At the top of the cover frame, a cross rail carries the hinges of the hood and the cassette lid. A short post at each end holds that rail up; this is the part to design.

Measure from the top of the side rail, and sideways from its centre line. The side rail is a 30 mm square tube that runs front to rear, and the post stands on it. The cross rail is a 30 mm square tube too. It lies level, ends 15 mm inward of the centre line, and has its top at 124 mm. Outward, a wall leaves 43 mm.

Four torque hinges can each twist the cross rail with 9.5 N m. Assume that one post takes it all, 38 N m, bending it to front or rear. The covers' weight is small beside that.

The frame is welded in a jig and painted as one. We build 60 machines a year with two posts each, so 120.

This is a plain length of 30 mm square tube, sawn square at both ends. At 124 mm long it finishes level with the top of the cross rail. Its width puts the inner face 15 mm from the side rail's centre line, exactly where the cross rail ends, so that rail butts against a flat face and can be welded round. The foot is as wide as the side rail under it, which leaves no overhang.

The load is the hinges' twist. With a 4 mm wall the tube's section modulus is 2.9 cm³, and 38 N m over that is 13 MPa, far below what S235 can take. The outside width is thus set by the joints and not by strength.

S235 welds readily to the other tubes. Saw cuts are all the work it needs: the hinges are screwed to the cross rail, so the post has no holes. It is powder-coated with the finished frame.

CAD program (FreeCAD, mm):

```python
"""Hinge post."""

import FreeCAD as App
import Part
from FreeCAD import Vector

TUBE = 30
TUBE_WALL = 4
TUBE_CORNER = 5
SHELF_Z = 1306
HINGE_RAIL_Z = 1430


def prism(size, r, height):
    """A square bar centred on the z axis, with its upright edges rounded."""
    bar = Part.makeBox(size, size, height, Vector(-size / 2, -size / 2, 0))
    uprights = [e for e in bar.Edges if e.BoundBox.ZLength > height / 2]
    return bar.makeFillet(r, uprights)


TUBE_OUTSIDE, TUBE_INSIDE = (
    prism(TUBE - 2 * wall, TUBE_CORNER - wall, HINGE_RAIL_Z - SHELF_Z)
    for wall in (0, TUBE_WALL)
)

result = TUBE_OUTSIDE.cut(TUBE_INSIDE)
Part.show(result)
```
